A model motorcycle needs a dummy exhaust on its right side, 3,000 a year, for looks only. Measure x rearward from the front axle, y to the right of the middle and z up from the floor. One M1.6 screw along y holds it at x 99.5, z 27.4, against a lug whose face lies at y 17.3. From there the pipe should sweep back and up, to end near x 135, z 46 with an open mouth. The swingarm's outer face runs from y 15 at x 114 over y 18.6 at x 120 to y 19.9 at x 128, and swings up and down beside the pipe. A footpeg reaches y 28 and should touch the ground first in a fall. The exhaust carries only its own weight.

With no load and a curved scale shape, it is moulded in ABS. The pipe is lofted through five ellipses. It swells to 8.4 mm high in the middle and moves outward from y 19.8 to 23.8 as it climbs, which keeps its flank outside the swingarm. The mouth's 6.8 mm collar reaches y 27.2, inside the footpeg's tip.

A flat tongue 3 mm thick takes the screw in a 1.7 mm hole. The mouth is a blind hole, 4 mm across and 5 mm deep, with 2 degrees of draft. The thick middle is cored from the inner side, where nobody sees it, to avoid sink marks on the outside. The parting follows the pipe's middle, and the piece lies tilted in the mould so that a straight slide forms the mouth.

The part in CadQuery (millimetres):

```python
"""Exhaust."""

import math
import cadquery as cq

M16_HOLE = 1.7
RAIL_BOSS = (99.5, 27.4)
COVER_LUG = 17.3
EXHAUST = [(102.5, 19.8, 27.6, 5, 1.9, 1.6), (109, 20.7, 28.6, 14, 3.4, 2.5), (117, 21.8, 31.6, 27, 4.2, 3), (125, 22.9, 36.8, 38, 4, 3), (132, 23.8, 43, 43, 3.1, 2.8)]


def side(y):
    """The side view's plane at y; its normal points to the left."""
    return cq.Workplane("XZ", origin=(0, y, 0))


def pin(start, way, d, length, draft=0):
    """A round boss or hole; with draft it narrows along its way."""
    if draft:
        end = d / 2 - length * math.tan(math.radians(draft))
        return cq.Solid.makeCone(d / 2, end, length, start, way)
    return cq.Solid.makeCylinder(d / 2, length, start, way)


planes = [
    cq.Plane(origin=(x, y, z), xDir=(0, 1, 0), normal=(math.cos(math.radians(a)), 0, math.sin(math.radians(a))))
    for x, y, z, a, _, _ in EXHAUST
]
sections = [cq.Workplane(plane).ellipse(wide, high).val() for plane, (*_, high, wide) in zip(planes, EXHAUST)]
pipe = cq.Workplane(obj=cq.Solid.makeLoft(sections))

mouth = planes[-1]
pipe = (
    pipe.union(pin(mouth.origin - mouth.zDir * 0.6, mouth.zDir, 6.8, 1.4))
    .union(pin(mouth.origin, mouth.zDir, 6, 3.2))
    .union(pin(mouth.origin + mouth.zDir * 3.2, mouth.zDir, 6.6, 1.2))
    .cut(pin(mouth.origin + mouth.zDir * 4.4, mouth.zDir * -1, 4, 5, 2))
)

lug = (
    side(COVER_LUG)
    .polyline([(97.2, 25.1), (104.5, 26.6), (104.5, 29), (97.2, 29.7)])
    .close()
    .moveTo(*RAIL_BOSS)
    .circle(M16_HOLE / 2)
    .extrude(-3)
    .edges("<Z")
    .fillet(1.838)
    .edges(">Z")
    .fillet(2.048)
)
pipe = pipe.union(lug)

# cored from the inner side
core = (
    cq.Sketch()
    .polygon([(108.6, 27.4), (117.8, 29.8), (126.4, 35.2), (130.4, 40), (128.8, 41.6), (123.6, 38.4), (116.2, 33.4), (108.2, 29.4), (108.6, 27.4)])
    .vertices()
    .fillet(0.8)
)
inner_side = (
    cq.Workplane(cq.Plane(origin=(117, 22.5, 0), xDir=(0, 0, 1), normal=(0.14, -1, 0)))
    .rect(200, 200)
    .extrude(20)
)
hollow = side(16).placeSketch(core).extrude(-10, taper=1).intersect(inner_side)

result = pipe.cut(hollow)
```
